- The face to which users bolt torches on a welding robot: ISO 9409-1-40-4-M6, with a 50 mm spigot, 25 mm recess and 6 mm pin hole.
- Behind it, a bearing's inner ring: 28 mm bore, 12 mm thick, 54 mm across, with six M4 threads at 19.5 mm radius, in pairs on three sides, and a 3 mm pin. The outer ring, flush with it, stands still; the heads of its eight M3 screws stand 3 mm proud on a 70 mm circle.
- The drive cup sits in the same bore and fills its rear 2 mm. It is held by six M5 screws on a 19 mm circle, put in from the rear.
- The tool face is 12 mm in front of the bearing's.
- 33 N m peak torque, 6 kg tool. Spatter; tools are changed often.
- 2,000 a year.

Tool changes wear threads and spigots, so this is steel, C45, turned from bar and blackened.

A 28 mm hub reaches 10 mm into the bearing's bore and meets the drive cup there, so one bore centres both. Torque goes straight from cup to hub: 33 / (6 × 0.0095 × 0.1) = 5.8 kN of pull per M5 screw is enough to carry it by friction. Those threads are blind, so no grease comes out through them. The ring's M4 threads are open to the grease behind, and the M6 holes end on the ring's face: threadlocker on the M4 screws and liquid sealant under the land keep it in.

A land 52 mm across and 1 mm high rests on the inner ring. The 62 mm rim beyond it therefore runs 1 mm clear of the ring that stands still, and 1.25 mm inside that ring's screw heads.

In front are the standard's 50 mm spigot, 5 mm high, and its 25 mm recess, 4 mm deep. The M4 heads are sunk 6 mm, so tools lie flat. Their pairs fall between the M6 holes, and the fourth side is left to the two pin holes. A notch in the rim marks zero.

CAD program (build123d, mm):

```python
"""Tool flange. z = 0 is the hub's rear end; the bearing's face is at z = 10 and the tool face at z = 22."""

import math
from dataclasses import dataclass
from build123d import *

def polar(r, angle, centre=(0, 0)):
    return centre[0] + r * math.cos(math.radians(angle)), centre[1] + r * math.sin(math.radians(angle))


def bolt_circle(d, count, start=0, centre=(0, 0)):
    return [polar(d / 2, start + 360 * k / count, centre) for k in range(count)]


def oblong(u0, u1, v0, v1):
    return [(u0, v0), (u1, v0), (u1, v1), (u0, v1)]


@dataclass(frozen=True)
class Teeth:
    module: float
    count: int
    z0: float = 0
    z1: float = 0

    @property
    def r(self):
        return self.module * self.count / 2

    @property
    def tip(self):
        return round(self.module * (self.count + 2), 2)


LEAD_IN = 0.5
SLIP = 0.04
PITCH = {3: 0.5, 4: 0.7, 5: 0.8, 6: 1, 8: 1.25, 10: 1.5, 12: 1.75}
CLEAR = {3: 3.4, 4: 4.5, 5: 5.5, 6: 6.6, 8: 9, 10: 11, 12: 13.5, 16: 18}
NOTCH = 3
DRILL_POINT = 140
BACKLASH = 0.025
FLANGE_PIN = polar(19.5, 292)
CUP_BOLTS, FLANGE_BOLTS = bolt_circle(19, 6), [polar(19.5, a + b) for a in (0, 90, 180) for b in (-14, 14)]
TOOL_BOLTS, TOOL_DOWEL = bolt_circle(40, 4, 45), (0, -20)  # ISO 9409-1-40-4-M6
WAY = {"+X": Vector(1, 0, 0), "-X": Vector(-1, 0, 0), "+Y": Vector(0, 1, 0), "-Y": Vector(0, -1, 0), "+Z": Vector(0, 0, 1), "-Z": Vector(0, 0, -1)}
CUT = Mode.SUBTRACT


def point(axis, level, at=(0, 0)):
    """The point at that level along the axis; at holds the other two coordinates in their order."""
    u, v = at[:2]
    return Vector({"X": (level, u, v), "Y": (u, level, v), "Z": (u, v, level)}[axis[-1]])


def across(axis, level):
    """The sketch plane across an axis."""
    flat = {"X": Plane.YZ, "Y": Plane.XZ, "Z": Plane.XY}[axis[-1]]
    return Plane(point(axis, level), flat.x_dir, flat.z_dir)


def on(side, level, at=(0, 0), spin=0):
    """A place whose z points to that side."""
    return Location(Plane(point(side, level, at), (0, 1, 0) if side[1] == "X" else (1, 0, 0), WAY[side])) * Rot(0, 0, spin)


def corners(points, r=0):
    """Start, middle and end of the arc at each corner (u, v) or (u, v, radius) of an outline."""
    found = []
    for before, here, after in zip(points[-1:] + points[:-1], points, points[1:] + points[:1]):
        p, radius = Vector(*here[:2]), here[2] if len(here) > 2 else r
        back, ahead = (Vector(*before[:2]) - p).normalized(), (Vector(*after[:2]) - p).normalized()
        half = math.radians(back.get_angle(ahead)) / 2
        leg = radius / math.tan(half)
        found.append((p + back * leg, p + (back + ahead).normalized() * (radius / math.sin(half) - radius) if radius else p, p + ahead * leg))
    return found


def anticlockwise(points):
    return points if sum(a[0] * b[1] - b[0] * a[1] for a, b in zip(points, points[1:] + points[:1])) > 0 else points[::-1]


def outline(points, r=0):
    arcs = corners(anticlockwise(points), r)
    with BuildLine() as rim:
        for (start, middle, end), following in zip(arcs, arcs[1:] + arcs[:1]):
            if (end - start).length > 1e-6:
                ThreePointArc(start, middle, end)
            if (following[0] - end).length > 1e-6:
                Line(end, following[0])
    face = Face(rim.wire())
    return face if face.normal_at().Z > 0 else -face


def prism(axis, sketch, a, b, draft=0, edge=0, mode=Mode.ADD):
    """Extrudes a sketch from level a to level b, narrowing by the draft; the far edge is rounded."""
    plane = across(axis, a)
    with BuildPart() as feature:
        extrude(sketch, abs(b - a), dir=(0, 0, 1), taper=draft)
        if edge:
            fillet(feature.faces().sort_by(Axis.Z)[-1].edges(), edge)
        if plane.z_dir.dot(point(axis, b - a)) < 0:
            mirror(about=Plane.XY, mode=Mode.REPLACE)
    add(plane.location * feature.part, mode=mode)


def barrel(side, profile, at=(0, 0), mode=Mode.ADD):
    """Revolves a profile of (radius, level) or (radius, level, fillet) about the axis through at."""
    with BuildPart() as feature:
        revolve(Plane.XZ * outline(profile), Axis.Z)
    add(on(side, 0, at) * feature.part, mode=mode)


def sign(side):
    return 1 if side[0] == "+" else -1


@dataclass
class Facing:
    """All that stands over level within the box is milled away."""
    name: str
    side: str
    level: float
    box: tuple
    height: float = 6
    r: float = 0  # the cutter's radius, where walls bound the box
    cored: bool = False  # only its walls have stock

    def cut(self):
        prism(self.side, outline(oblong(*self.box), self.r), self.level, self.level + sign(self.side) * self.height, mode=CUT)


@dataclass
class Bore:
    """Round recesses from top down to floor; a seat has a lead-in."""
    name: str
    side: str
    top: float
    floor: float
    d: float
    spots: tuple = ((0, 0),)
    seat: bool = False
    cored: float = 0  # what is open before the cut

    def cut(self):
        r, deep = self.d / 2, abs(self.top - self.floor)
        mouth = [(r, -LEAD_IN), (r + LEAD_IN, 0)] if self.seat else [(r, 0)]
        sink(self, [(0, -deep), (r, -deep), *mouth, (0, 0)])


@dataclass
class Holes:
    """Holes to depth under top: "drill", "ream" or "tap"; a blind one ends in its drill's point."""
    name: str
    side: str
    top: float
    depth: float
    d: float
    spots: list
    kind: str = "drill"
    through: bool = False
    beyond: float = 0  # the drill goes on so much further
    chamfer: float = 0  # of the mouth

    @property
    def drill(self):
        return round(self.d - {"drill": 0, "ream": 0.2, "tap": PITCH.get(self.d)}[self.kind] + 0.001, 1)

    @property
    def drilled(self):
        return self.depth + self.beyond + (0.5 if self.through else 2 * PITCH[self.d] if self.kind == "tap" else self.kind == "ream")

    @property
    def cone(self):
        return self.drill / 2 / math.tan(math.radians(DRILL_POINT / 2))

    def cut(self):
        r, core = self.d / 2, self.drill / 2
        if self.through:
            end = [(0, -self.drilled), (r, -self.drilled)]
        else:
            end = [(0, -self.drilled - self.cone), (core, -self.drilled)] + [(core, -self.depth), (r, -self.depth)] * (self.kind != "drill")
        sink(self, [*end, *[(r, -self.chamfer)] * bool(self.chamfer), (r + self.chamfer, 0), (0, 0)])


def notch(side, face, a, b, depth=1.5):
    """A witness notch from a to b. Each axis has one on both of its links; at its zero a gauge blade drops into the pair"""
    return Facing("witness notch", side, face - sign(side) * depth, (a[0] - NOTCH / 2, b[0] + NOTCH / 2, a[1] - NOTCH / 2, b[1] + NOTCH / 2), depth, NOTCH / 2)


def sink(feature, profile):
    with BuildPart() as tool:
        revolve(Plane.XZ * outline(profile), Axis.Z)
    add([on(feature.side, feature.top, at) * tool.part for at in feature.spots], mode=CUT)


def machine(features):
    for feature in features:
        feature.cut()


@dataclass
class Turned:
    """A piece of revolution from z = 0: outer and inner are runs of (diameter, up to z)."""
    outer: list
    inner: list = ()
    teeth: Teeth = None
    key: int = 0  # width of a DIN 6885 keyway in the bore
    cuts: list = ()
    edge: float = 0.3
    taper: tuple = ()  # lead-in for a seal's lip: place of the chamfer that it replaces in the outer contour, length, rise

    @property
    def length(self):
        return self.outer[-1][1]

    @property
    def keyway(self):
        return self.inner[0][0] / 2 + {2: 1, 3: 1.4, 5: 2.3}[self.key]

    def contour(self, inside=False):
        """Points (radius, z) along one side, with each outside corner chamfered."""
        runs, out = (self.inner, -1) if inside else (self.outer, 1)
        points, z0 = [], 0

        def broken(k, j):
            """Chamfer of run k toward run j: a low step keeps a face for the tool's nose, a very low one is all chamfer."""
            step = (runs[k][0] - runs[j][0]) / 2 * out if 0 <= j < len(runs) else math.inf
            return max(step, 0) if step < 0.6 else min(self.edge, round(step - 0.55, 1))
        for k, (d, z1) in enumerate(runs):
            r, first, last = d / 2, broken(k, k - 1), broken(k, k + 1)
            points += [(r - first * out, z0), (r, z0 + first)] if first else [(r, z0)]
            points += [(r, z1 - last), (r - last * out, z1)] if last else [(r, z1)]
            z0 = z1
        points = [p for p, following in zip(points, points[1:] + [(0, -1)]) if math.dist(p, following) > 1e-6]
        if self.taper and not inside:
            k, length, rise = self.taper
            step = 1 if k >= 0 else -1
            r, z = points[k + step][0], points[k][1]
            points[k], points[k + step] = (r - rise, z), (r, z + step * length)
        return points or [(0, 0), (0, self.length)]


def gap_angle(teeth, r, thinning=BACKLASH):
    """Half the angle of a tooth gap at radius r: 20 degree involute, radial under the base circle."""
    pressure = math.radians(20)
    roll = math.acos(min(1, teeth.r * math.cos(pressure) / r))
    return math.degrees((math.pi / 2 + thinning) / teeth.count + math.tan(roll) - roll - math.tan(pressure) + pressure)


def tooth_gaps(teeth):
    """The ring round a wheel's teeth, with a gap on +x."""
    m, root = teeth.module, teeth.r - 1.25 * teeth.module
    foot = max(teeth.r * math.cos(math.radians(20)), root + 0.35 * m)
    flank = [(r, gap_angle(teeth, r)) for r in (foot, teeth.r + 0.1 * m, teeth.r + 1.05 * m)]
    floor = math.degrees(0.19 * m / root)
    blend = [(root, floor), (root + 0.2 * (foot - root), 0.38 * floor + 0.62 * flank[0][1]), flank[0]]
    edges, pitch = [], 360 / teeth.count
    for k in range(teeth.count):
        for hand in (-1, 1):
            edges += [Edge.make_three_point_arc(*(polar(r, k * pitch + hand * a) for r, a in arc)) for arc in (flank, blend)]
        r, a = flank[-1]
        edges += [Edge.make_line(polar(root, k * pitch - floor), polar(root, k * pitch + floor)), Edge.make_line(polar(r, k * pitch + a), polar(r, (k + 1) * pitch - a))]
    return Face(Wire.make_circle(teeth.r + 3 * m), [Wire(edges)])


TOOL_FLANGE = Turned([(28 - SLIP, 10), (52, 11), (62, 17), (50 - SLIP, 22)], cuts=[
    Bore("centring recess", "+Z", 22, 18, 25, seat=True),
    Holes("tool screws", "+Z", 22, 12, 6, TOOL_BOLTS, "tap", True),
    Holes("tool dowel", "+Z", 22, 7, 6, [TOOL_DOWEL], "ream"),
    Holes("bearing screws", "+Z", 22, 12, CLEAR[4], FLANGE_BOLTS, through=True),
    Bore("screw heads", "+Z", 22, 16, 7.6, FLANGE_BOLTS, cored=CLEAR[4]),
    Holes("pin hole", "+Z", 22, 12, 3, [FLANGE_PIN], through=True),
    notch("+Z", 17, (0, 28), (0, 34), 3),
    Holes("flexspline screws", "-Z", 0, 10, 5, CUP_BOLTS, "tap")])


def spot(place, *xyz):
    return [round(v, 4) for v in (place * Pos(*xyz) if xyz else place).position]


def way(place, *xyz):
    return [round(v, 7) for v in ((place * Pos(*(xyz or (0, 0, 1)))).position - place.position).normalized()]


def end(copy, by, place, **words):
    """The lead leaves along the place's z."""
    return {"on": copy, "by": by, "at": spot(place), "out": way(place), "row": way(place, 1, 0, 0), **words}


sizes = TOOL_FLANGE

with BuildPart() as piece:
    barrel("+Z", sizes.contour() + sizes.contour(inside=True)[::-1])
    if sizes.key:
        prism("Z", outline(oblong(0, sizes.keyway, -sizes.key / 2, sizes.key / 2)), 0, sizes.length, mode=CUT)
    machine(sizes.cuts)
    if sizes.teeth:
        prism("Z", tooth_gaps(sizes.teeth), sizes.teeth.z0, sizes.teeth.z1, mode=CUT)

result = piece.part
```
